Front wall of a toaster's heating cage, 15,000 a year, about 270 °C in normal use. Datum: x = 0 at the middle, y = 0 at its inner face (forward positive), z = 0 on the deck. Slot centres: x = ±35.5, ±97.5.

- Per slot: guard pivots, 1.6 wire, ±15 off centre, z = 33.7; guard cross wires, 1.6, z = 117.7, must stop 11 off centre; the carriage holds them open at 16.6, and the elements' live ribbons lie at 23.3. Element tabs 10 x 0.8 at ±24, z = 54.7 and 130.7.
- Rack blade 0.8 thick, z = 67.7–78.1, moves 45 down and 25 up; its 21 mm wide fingers, top at z = 79.7, pass once.
- Rods at y = 23: 5 mm below, 4 mm at the top, z = 162.5. The nearer takes 70 N forward; carriages land round them with 100 N.
- M4 screws from deck and hood: x = 0, ±122, y = 9.
- Lift springs: 11 N, x = ±71, y = 26.
- Chute tabs 14 x 0.6, 45°, x = ±37.8, z = 11.8.

One sheet has to locate everything, so all holes are pierced in one progressive die. Stainless 430, 1 mm, stands the heat at lower cost than 304.

The wall is 260 mm wide with two flanges bent forward, 29.5 mm below and 34 mm above, which hold the rods. The lower one lies on the deck, which backs it close round the rods when a carriage lands. Six M4 threads are tapped in drawn collars for 2.1 mm of thread; their walls are only 0.5 mm, so tightening needs care.

Each rack has an upright slot of 86 x 2.4 mm, which covers the whole travel. A 24 x 3.4 mm slot across it lets the fingers through at assembly. Guard pivots turn in 1.9 mm holes, and the inner ends of the cross-wire slots stop the guards. Each lift spring's loop passes through two 3.2 mm holes in the upper flange.

The part in CadQuery (millimetres):

```python
"""Front wall.

y = 0 is its inner face, and forward is -y. z = 0 is the floor under the toaster, 32.3 below the brief's datum on the deck.
SLOT_Y, CAGE_FRONT, ROD_Y, LIFT_Y and the screws' y count from the toaster's middle.
"""

from math import radians, sin
import cadquery as cq

SIDES = (-1, 1)
SLOT_L = 140
SLOT_Y = -15
SLOT_PITCH = 62
HALF_X = 66.5
SLOT_US = (-SLOT_PITCH / 2, SLOT_PITCH / 2)
SLOT_XS = [s * HALF_X + u for s in SIDES for u in SLOT_US]
FOOT_H = 15
DECK_T = 1.5
PLATE_T = 0.8
SPACER_L = 15
PLATE_TOP = FOOT_H + PLATE_T
DECK_Z = PLATE_TOP + SPACER_L
BASE_TOP = DECK_Z + DECK_T
TRAY_X = 95
TRAY_W = 75
CAGE_L = SLOT_L - 2
CAGE_W = 260
CAGE_T = 1
CAGE_TOP = 194.8
CAGE_FRONT = SLOT_Y - CAGE_L / 2
FRONT_FLANGES = (29.5, 34)
CARD_U = 24
CARD_Z = 125
CARD_T = 0.8
CARD_TAB_Z = 38
CARD_TAB = 10
GUARD_D = 1.6
GUARD_U = 15
GUARD_Z = 66
GUARD_SWING = 3.8
CROSS_Z = 150
CROSS_SLOT = 3.6
CROSS_U = GUARD_U + GUARD_D - 0.04
CHUTE_X = TRAY_X - TRAY_W / 2 + 2
CHUTE_Z = 22
CHUTE_SLOPE = 45
CHUTE_T = 0.6
CHUTE_TAB = 14
CHUTE_TAB_AT = 31
STROKE, LIFT = 45, 25  # down from rest, and up for small slices
ROD_Y = -107
ROD_D = 5
RACK_Z = 112
RACK_H = 12
RACK_T = 0.8
FINGER_L = 10.5
NECK_D = 4
LIFT_U = 4.5
LIFT_Y = -110
CAGE_TAP = 4
COLLAR_H = 1.1
CAGE_SCREWS = [(s * 122, CAGE_FRONT - 9) for s in SIDES]  # clear of the carriages
SPINE_SCREWS = [(0, CAGE_FRONT - 9)]


def slots(points, length, d, angle=0):
    """Slots through the upright sheet, at these x and z."""
    return cq.Workplane("XZ").pushPoints(points).slot2D(length, d, angle).extrude(t)


def drill(points, z, d, reach=4):
    """Holes through the flange that lies at this height."""
    return cq.Workplane("XY", origin=(0, 0, z - reach / 2)).pushPoints(points).circle(d / 2).extrude(reach)


t, inside = CAGE_T, CAGE_FRONT
shut = CROSS_U - (CROSS_Z - GUARD_Z) * sin(radians(GUARD_SWING)) - GUARD_D / 2 - 0.05
wide = CROSS_U + CROSS_SLOT / 2 + 1.3  # room outside the open wire, so that the carriage can't pinch it there; 3.6 remain to the element's live ribbon

# the sheet with its two flanges, bent square on an inside radius of t
low, high = FRONT_FLANGES
wall = (
    cq.Workplane("YZ", origin=(-CAGE_W / 2, 0, 0))
    .polyline([
        (0, BASE_TOP), (0, CAGE_TOP), (-high, CAGE_TOP), (-high, CAGE_TOP - t),
        (-t, CAGE_TOP - t), (-t, BASE_TOP + t), (-low, BASE_TOP + t), (-low, BASE_TOP),
    ])
    .close()
    .extrude(CAGE_W)
)
wall = wall.edges("|X").edges(">>Y[-2]").fillet(t)
wall = wall.edges("|X").edges(">Y").fillet(2 * t)
wall = wall.edges("|Z").filter(lambda e: e.Length() < 2 * t).fillet(2)  # the flanges' tips

wall = wall.cut(slots([(x, RACK_Z + (LIFT - STROKE - RACK_H) / 2) for x in SLOT_XS], STROKE + LIFT + RACK_H + 4, 2.4, 90))
# the rack's fingers pass here when it is put in
wall = wall.cut(slots([(x, RACK_Z - RACK_T) for x in SLOT_XS], 2 * FINGER_L + 3, 3.4))
wall = wall.cut(
    cq.Workplane("XZ")
    .pushPoints([(x + s * GUARD_U, GUARD_Z) for x in SLOT_XS for s in SIDES])
    .circle(GUARD_D / 2 + 0.15)
    .extrude(t)
)
wall = wall.cut(slots([(x + s * (shut + wide) / 2, CROSS_Z) for x in SLOT_XS for s in SIDES], wide - shut, CROSS_SLOT))
wall = wall.cut(slots(
    [(x + s * CARD_U, CARD_Z + k * CARD_TAB_Z) for x in SLOT_XS for s in SIDES for k in SIDES],
    CARD_TAB + 1.4, CARD_T + 0.4, 90,
))
for s in SIDES:
    wall = wall.cut(
        cq.Workplane("XZ", origin=(s * CHUTE_X, 0, CHUTE_Z))
        .transformed(rotate=(0, 0, -s * CHUTE_SLOPE))
        .center(-s * CHUTE_TAB_AT, CHUTE_T / 2)
        .slot2D(CHUTE_TAB + 1.4, 1.2)
        .extrude(t)
    )

screws = [(x, y - inside) for x, y in CAGE_SCREWS + SPINE_SCREWS]
for z, way, rod in zip((BASE_TOP, CAGE_TOP), (-1, 1), (ROD_D, NECK_D)):
    # tapped holes, drawn inwards to lengthen the thread
    depth = -way * (t + COLLAR_H)
    wall = wall.union(cq.Workplane("XY", origin=(0, 0, z)).pushPoints(screws).circle((CAGE_TAP + t) / 2).extrude(depth))
    wall = wall.cut(cq.Workplane("XY", origin=(0, 0, z)).pushPoints(screws).circle(CAGE_TAP / 2).extrude(depth))
    wall = wall.cut(drill([(x, ROD_Y - inside) for x in SLOT_XS], z, rod + 0.25))
# each lift spring's loop goes through two holes
wall = wall.cut(drill([(s * (HALF_X + LIFT_U), LIFT_Y + k * 3.6 - inside) for s in SIDES for k in SIDES], CAGE_TOP, 3.2))

result = wall
```
